This is the upper half of a clamp that holds a landing leg under a drone's arm. The arm is a square carbon tube, 15 mm outside with walls of only 1 mm. The lower half carries the leg and ends 0.25 mm below the arm's axis; it has four M3 clearance holes, 14 mm apart along the arm and 34 mm across it. A 30 N sideways push at the foot, 310 mm below the axis, puts 9.3 N m on the clamp. Rotor blades pass 32 mm above the axis, and an antenna ends 20 mm inboard of the leg's centre. The clamp works outdoors from -10 to 45 °C, and 600 caps are needed a year.

The cap must grip a thin tube firmly without crushing it. Its channel is 15.3 mm wide, so it slips over the arm, but its roof is only 7.47 mm above the axis, 0.03 mm less than half the tube.

The flanges start 0.25 mm above the axis, which leaves 0.5 mm to the lower half. They are 3.75 mm thick. The screws spring them shut, and once they touch, further tightening no longer loads the tube.

The clamp is 24 mm long, so with a push along the arm the 9.3 N m becomes at least 385 N at one end. A push across the arm twists the clamp on a tube whose 2 mm corner radii leave only 11 mm of flat to bear on, and the same 9.3 N m becomes at least 845 N at one side of the roof. That goes into a 5 mm roof and 4.85 mm side walls. The flanges are the part to test, under a push in each direction.

At 12.5 mm above the axis the cap stays well below the blades, and its 12 mm reach inboard clears the antenna by 8 mm. Sintered PA12 suits 600 a year without a mould and stays tough in the cold.

The part in FreeCAD (millimetres):

```python
"""Leg cap. Its origin lies on the arm's axis."""

import FreeCAD as App
import Part
from FreeCAD import Vector

M3_FREE = 3.4
PRINT_PLAY = 0.3
ARM = 15
CLAMP_GAP = 0.5
LEAD_IN = 0.4
GRIP = 0.06
CLAMP_L, CLAMP_W, CLAMP_FLANGE_W, CLAMP_SCREWS = 24, 25, 44, (14, 34)  # the flanges spring shut over CLAMP_GAP, and then stop the screws
CAP_TOP = 12.5
CAP_FLANGE = 4


def quarters(x, y):
    return [(-x, -y), (x, -y), (x, y), (-x, y)]


def grid(size, y=0):
    return [(a, y + b) for a, b in quarters(size[0] / 2, size[1] / 2)]


bottom = CLAMP_GAP / 2

cap = Part.makeBox(CLAMP_L, CLAMP_W, CAP_TOP - bottom, Vector(-CLAMP_L / 2, -CLAMP_W / 2, bottom))
cap = cap.makeFillet(1.2, [e for e in cap.Edges if e.CenterOfMass.z > CAP_TOP - 1e-4])

flange_h = CAP_FLANGE - bottom
flange = Part.makeBox(CLAMP_L, CLAMP_FLANGE_W, flange_h, Vector(-CLAMP_L / 2, -CLAMP_FLANGE_W / 2, bottom))
flange = flange.makeFillet(2, [e for e in flange.Edges if abs(e.Length - flange_h) < 1e-4])
for x, y in grid(CLAMP_SCREWS):
    flange = flange.cut(Part.makeCylinder(M3_FREE / 2, flange_h + 2, Vector(x, y, bottom - 1)))
cap = cap.fuse(flange).removeSplitter()

channel_w = ARM + PRINT_PLAY
channel_h = ARM - GRIP
cap = cap.cut(Part.makeBox(CLAMP_L, channel_w, channel_h, Vector(-CLAMP_L / 2, -channel_w / 2, -channel_h / 2)))
cap = cap.removeSplitter()

mouth = [
    e for e in cap.Edges
    if abs(e.CenterOfMass.z - bottom) < 1e-4 and abs(abs(e.CenterOfMass.y) - channel_w / 2) < 1e-4
]
cap = cap.makeChamfer(LEAD_IN, mouth)

result = cap
Part.show(result)
```
